Design the outer support for a corner wheel's axle on a toy robot. The axle is 3 mm thick and runs 21 mm below the chassis, in a brass eyelet 3.7 across and 4.5 long, whose 5.6 flange faces the gear.

Datum: z = 0 is the support's face toward the gear, z pointing to the wheel, x = 0 on the axle. The gear is 23 across and its rim lies 0.7 behind the datum. The wheel's hub starts at z = 16.9. On the chassis there is a 1.7 hole at x = 0, z = 5 for a 2.2 thread-forming screw with a 4.2 head, a low stop behind the datum face, and cheeks at x = ±6.1.

The support slides on from the axle's tip after the gear is in place. When a child leans on the robot, the eyelet is pressed toward the chassis with 81 N, and the wheel pulls about 8 N along the axle. We use 120,000 a year, indoors.

The 81 N press the post toward the chassis, and the 8 N pull bends it. It is a 2 mm upright in moulded ABS, 12 mm wide between the cheeks and tapering to a round top just past the bearing. The eyelet's middle sits 1.25 mm outside the plate's middle. With that offset and the pull, but without sway, the upright sees about 37 MPa where it meets the foot. That is close to what ABS carries and has to be tested. With its top free, so thin a post would buckle at about 107 N, and at 81 N its sway would make the bending about four times as great. The axle prevents that by holding the eyelet square, which raises the limit to about 390 N. So the post has to be tested on its axle, with the inner support in place and both loads on.

A boss 3.3 mm long extends the bore to 5.3 mm, so the whole eyelet is supported.

One foot, 6.3 mm long, points toward the wheel and resists the pull along the axle. On the other side the gear would bar the screwdriver. The chassis hole puts the screw under the boss all the same, so the driver has to lean past it. That is the price of so short a post.

The mould opens along the axle; a slide forms the sole and the screw hole.

The part in CadQuery (millimetres):

```python
"""Axle post. y = 0 is the chassis's underside, and y points to the floor."""

from math import radians, tan
import cadquery as cq

DRAFT = 0.6
CLEAR = 2.4
AXLE_H = 21
PLATE_T = 2
BEARING_D = 5.7
OUTER_BOSS_L = 3.3
FOOT_T, FOOT_L, FOOT_SCREW, BRACKET_HALF = 2.1, 6.3, 3, 6
EYELET_D = 3.7


def turned(*points):
    """A solid of revolution about z through (radius, z) points."""
    return cq.Workplane("XZ").polyline(points).close().revolve(360, (0, 0), (0, 1))


def foot(face, half):
    """A rounded foot, standing out from a face along z."""
    root, tip = face - 0.5, face + FOOT_L
    toe = min(3.9, half - 0.8)
    block = (
        cq.Workplane("XZ")
        .polyline([(-half, root), (half, root), (toe, tip), (-toe, tip)])
        .close()
        .extrude(-(FOOT_T + 0.1))
        .edges("|Y and >Z")
        .fillet(toe + 0.2)
        .faces(">Y")
        .edges("not <Z")
        .chamfer(0.6)
    )
    slope = tan(radians(DRAFT))
    top = FOOT_T + (FOOT_SCREW + 0.5) * slope
    end = tip + 1
    drafted = (
        cq.Workplane("YZ")
        .polyline([(-5, root), (top, root), (top - (end - root) * slope, end), (-5, end)])
        .close()
        .extrude(10, both=True)
    )
    return block.intersect(drafted)


def foot_hole(face):
    return (
        cq.Workplane("XZ", origin=(0, -0.1, 0))
        .center(0, face + FOOT_SCREW)
        .circle(CLEAR / 2)
        .extrude(-(FOOT_T + 0.4))
    )


def bearing_boss(face, length):
    return (
        cq.Workplane("XY", origin=(0, AXLE_H, face))
        .circle(BEARING_D / 2)
        .extrude(length, taper=DRAFT)
        .faces(">Z")
        .edges()
        .fillet(0.3)
    )


def bearing_seat(end, lead=0.15):
    """The seat of an eyelet; the gears lie on the side of z = 0."""
    r = (EYELET_D + 0.04) / 2   # a push fit: the gear beside it keeps the flange in
    return turned((0, 0), (r + lead, 0), (r, lead), (r, end), (0, end)).translate((0, AXLE_H, 0))


def make_axle_post():
    plate = (
        cq.Workplane("XY")
        .polyline([(BRACKET_HALF, 0), (3, AXLE_H + 3.3), (-3, AXLE_H + 3.3), (-BRACKET_HALF, 0)])
        .close()
        .extrude(PLATE_T)
        .edges("|Z and >Y")
        .fillet(3.2)
    )
    return (
        plate
        .union(bearing_boss(PLATE_T, OUTER_BOSS_L))
        .cut(bearing_seat(PLATE_T + OUTER_BOSS_L))
        .union(foot(PLATE_T, BRACKET_HALF - 0.4))
        .cut(foot_hole(PLATE_T))
    )


result = make_axle_post()
```
